A pointer rides in front of a scale plate while its lever swings behind. This piece joins them through an arc slot and also acts as the lever's end stop.

From the lever's front face:
- the scale plate lies from 1.1 to 4.1 mm, with a slot 8.5 mm wide;
- a loose plastic washer, 0.5 mm thick with a 5.1 mm hole, must be kept between this piece and the pointer, free to turn and at least 1 mm clear of the scale;
- the pointer comes next, and an M3 screw from behind clamps lever, spacer and pointer together.

At the slot's ends the piece takes up to 43 N sideways. It must not touch the slot's long sides. Indoor use, damp hands; 3,000 a year.

The clamp must pass the washer without pinching it, so the spacer has a stepped end. The 6 mm body is 5.3 mm long and holds the washer 1.2 mm off the scale. A 4.8 mm nose then rises 0.7 mm through the washer, which leaves it 0.2 mm of play under the pointer.

In the slot the 6 mm body has 1.25 mm on each side. Its round flank meets the slot's round ends. At 43 N, acting 2.6 mm from the lever, bending is about 6 MPa.

Stainless 303 takes the knocks and machines easily. The nose is turned on 6 mm bright bar, and the 3.2 mm hole is a stock drill size for the M3 screw.

The part in FreeCAD (millimetres):

```python
"""Spacer."""

import FreeCAD as App
import Part
from FreeCAD import Vector

PLATE = 3
RIVET_PROUD = 0.1
M3_CLEAR = 3.2
FLANGE_T = 1
PLATE_GAP = FLANGE_T + RIVET_PROUD
GLIDE_T = 0.5
GLIDE_CLEAR = 1.2
GLIDE_PLAY = 0.2
SPACER_D, SPACER_L = 6, PLATE_GAP + PLATE + GLIDE_CLEAR
NOSE_D, NOSE_TOP = 4.8, SPACER_L + GLIDE_T + GLIDE_PLAY  # the spacer's nose takes the clamp past the glide washer


body = Part.makeCylinder(SPACER_D / 2, SPACER_L)
nose = Part.makeCylinder(NOSE_D / 2, NOSE_TOP - SPACER_L, Vector(0, 0, SPACER_L))
bore = Part.makeCylinder(M3_CLEAR / 2, NOSE_TOP + 2, Vector(0, 0, -1))
spacer = body.fuse(nose).cut(bore)

result = spacer
Part.show(result)
```
